Please design the support for the free end of a 32 mm ball screw. Two axes of the machine use it, so we need 60 a year.

The screw's axis lies 65 above a machined iron pad, 140 wide and 62 long. A way cover slides above, so stay under 33 over the axis. The screw ends in a 6204 bearing (20 × 47 × 14), which a circlip keeps on the shaft. The bearing must be able to move along the axis as the screw warms. On the side toward the carriage a rubber-like ring buffer, 34 inside and 50 outside, is glued to your part. In an overrun the carriage hits it with up to 27 kN, and none of this may reach the bearing. Oil mist, few chips.

The buffer is the hard part: its 34 to 50 ring overlaps the 47 bearing. I bore 47 from the far side only and leave a lip 6 thick with a 34 hole, which the 32 screw passes with 1 mm all round. The lip takes about 78 % of the 27 kN, so its shear is 21,000 / (π × 47 × 6) = 24 MPa. The bearing sits in a push fit behind it and can float.

The block is milled from S235, 110 wide and 50.8 thick. Its boss is 66 wide and ends 30 over the axis, under the cover. Feet 30 thick at each side take four M10 screws, reached from above. Friction holds roughly 16 kN, so a full overrun may shift the seat until the screws bear, with 6.8 kN on each. After such a crash the alignment must be checked.

CAD program (build123d, mm):

```python
"""Tail seat. Its origin lies on the screw's axis, in the face that carries the buffer; y points away from the pad, z toward the carriage."""

from functools import cache
from build123d import *

CLEAR = {3: 3.4, 4: 4.5, 5: 5.5, 6: 6.6, 8: 9, 10: 11, 12: 13.5, 16: 17.5}  # ISO 273 medium
AXIS_HEIGHT = 65
SEAT_FOOT = 30
TAIL_BEARING = (20, 47, 14)
TAIL, TAIL_BOSS = (110, 30, 50.8), 33  # width, top over the axis, thickness
TAIL_LIP = (34, 6)
TAIL_SCREWS = [(x, z - TAIL[2] / 2) for x in (-44, 44) for z in (-14, 14)]
BACK = (0, 1, 0)
UP = (0, 0, 1)
DOWN = (0, 0, -1)
SIDES = (-1, 1)
CUT = Mode.SUBTRACT


def facing(at, way):
    """The place of a part whose z axis points that way."""
    return Location(Plane(origin=at, z_dir=way))


def about(mid, size):
    return mid - size / 2, mid + size / 2


def block(xs, ys, zs, mode=Mode.ADD):
    with Locations((sum(xs) / 2, sum(ys) / 2, sum(zs) / 2)):
        Box(abs(xs[1] - xs[0]), abs(ys[1] - ys[0]), abs(zs[1] - zs[0]), mode=mode)


def studs(points, way, d, length, mode=Mode.ADD):
    with Locations(*[facing(p, way) for p in points]):
        Cylinder(d / 2, length, align=(Align.CENTER, Align.CENTER, Align.MIN), mode=mode)


def holes(points, way, d, depth):
    studs(points, way, d, depth, CUT)


@cache
def make_tail_seat():
    width, top, thick = TAIL
    with BuildPart() as seat:
        block(about(0, width), (-AXIS_HEIGHT, top), (-thick, 0))
        for s in SIDES:
            block((s * TAIL_BOSS, s * width), (SEAT_FOOT - AXIS_HEIGHT, top), (-thick, 0), CUT)
        holes([(0, 0, 0)], DOWN, *TAIL_LIP)
        holes([(0, 0, -thick)], UP, TAIL_BEARING[1], thick - TAIL_LIP[1])
        holes([(x, -AXIS_HEIGHT, z) for x, z in TAIL_SCREWS], BACK, CLEAR[10], SEAT_FOOT)
    return seat.part


result = make_tail_seat()
```
